A camera head on a robot pans on a small servo, and this part joins the two, outdoors and under water jets, 60 times a year. Measure from the servo's mounting face, which looks down. The servo's case, 35.96 mm across, rises from there; four M2 threads on a 31 mm circle lie in its face. Its 22 mm output passes down through this part to a fixed 30 mm post whose top is 4 mm below the datum. The head's underside is 12 mm above the datum, with a 37 mm hole and four M3 threads on a 54 mm circle in a 3 mm wall. The servo's peak torque is 4.8 N m, and water must not get in round the output.

Everything here shares one axis, so I turn the part from 6061: a cup for the servo with a flange for the head.

The cup's 36 mm bore centres the servo. Its floor is 3.6 mm thick, which leaves a running gap of 0.4 mm above the fixed post. The M2 heads would strike that post if they stood out, so they are sunk 2.1 mm into the floor, with 1.5 mm left to clamp. At 4.8 N m each screw takes 4.8 / 0.0155 / 4 = 77 N.

The output passes through a 22.3 mm hole. A recess of 23.7 mm beside the servo leaves 0.85 mm for an O-ring of 1 mm cord, a squeeze of 15 %, and the servo's case closes it in. The M2 holes lead past that ring, between floor and case, into the head. So all eight screw heads are bedded in sealant, and the flange is sealed to the head with it too.

The outside widens from 40 to 45 mm below a flange of 62 × 3 mm. That leaves the four M3 button heads under the flange clear of the wall.

The part in CadQuery (millimetres):

```python
"""Camera neck. z points up, and the servo's mounting face lies at z = 60."""

import cadquery as cq

HEAD = 80
HEAD_UP = 112
PAN_FACE = 60
CLEAR = {2: 2.4, 3: 3.4}
CAP_HEAD = {2: 3.8}

top = HEAD_UP - HEAD / 2
lead = 0.4

# The flanged cup, with lead-in chamfers on its square outside corners
p = (
    cq.Workplane("XZ")
    .polyline([
        (0, PAN_FACE - 3.6),
        (40 / 2, PAN_FACE - 3.6),
        (45 / 2, top - 3),
        (62 / 2 - lead, top - 3),
        (62 / 2, top - 3 + lead),
        (62 / 2, top - lead),
        (62 / 2 - lead, top),
        (36 / 2 + lead, top),
        (36 / 2, top - lead),
        (36 / 2, PAN_FACE),
        (0, PAN_FACE),
    ])
    .close()
    .revolve(360, (0, 0, 0), (0, 1, 0))
)

# The hole for an actuator's output, with a recess for an O-ring of 1 that the case closes
d = 22
p = p.faces(">Z").workplane(offset=PAN_FACE - top).cboreHole(d + 0.3, d + 1.7, 1.3)

# Servo case screws, M2, counterbored from below
p = (
    p.faces("<Z").workplane()
    .polarArray(31 / 2, 45, 360, 4)
    .cboreHole(CLEAR[2], CAP_HEAD[2] + 1, 2.1)
)

# Neck screws, M3, through the flange
p = p.faces(">Z").workplane().polarArray(54 / 2, 45, 360, 4).hole(CLEAR[3])

result = p
```
